Cable clamps and a sheet guard on a robot have to stand exactly 50 mm off the faces that they are screwed to. Design the distance piece. One M8 screw of grade 12.9 passes through it and squeezes it with about 28 kN. Below is a flat face, in places only 27 mm across; on top sits either a clamp's plastic foot, 22 mm wide, with a steel sleeve round the screw, or a 3 mm steel sheet. Cables tug sideways with up to 100 N, 60 mm above the face. Each robot takes five, so 2,000 a year, in a hall that gets wet.

Squeezing is the main load here, and a plain tube carries it best. Turned from 6061-T6 tube and anodised, it is light and doesn't rust.

The outside is 22 mm, as wide as the clamp's foot, and leaves a 2.5 mm rim on the smallest face. The bore is 10 mm, so a long M8 screw drops through even if its thread stands slightly askew.

Chamfers of 0.5 mm leave 268 mm² at the ends. On the face below, 28 kN press with 104 MPa, well under the alloy's yield of about 275. On top, the load comes in close round the screw. Through the sheet, the 13 mm screw head presses on a ring about 16 mm across: 122 mm² at 229 MPa, which still holds. Under a clamp, only the steel sleeve presses. One of 13 mm would bear on just 54 mm² and sink in at 517 MPa, so the clamps must be ordered with sleeves that end in a collar, 16 mm across and 3 mm thick, flush with the foot. It spreads the load as the sheet does, to 229 MPa. A straight sleeve that wide has no room, as the clamp's upper half ends 8 mm from the screw's axis. The sideways tug makes only 6 N m, and the preload keeps the foot shut up to about 90 N m.

With both ends alike, it can't be fitted the wrong way round.

The model, in build123d:

```python
"""Short post."""

from build123d import *

POST_D = 22
SHORT_POST = 50


def turned(profile, at=Plane.XY, mode=Mode.ADD):
    """Revolves an outline of (radius, z) points about the plane's normal."""
    with BuildSketch(Plane(at.origin, at.x_dir, -at.y_dir)) as half:
        Polygon(*profile, align=None)
    revolve(half.sketch, Axis(at.origin, at.z_dir), mode=mode)


def revolved(profile):
    """A turned piece from its outside and its bore, both given from the low end up."""
    outside, bore = profile
    turned(outside + (bore or [(0, outside[0][1]), (0, outside[-1][1])])[::-1])


def post_profile(length):
    return [(POST_D / 2 - 0.5, 0), (POST_D / 2, 0.5), (POST_D / 2, length - 0.5), (POST_D / 2 - 0.5, length)], [(5, 0), (5, length)]


length = SHORT_POST

with BuildPart() as post:
    revolved(post_profile(length))

result = post.part
```
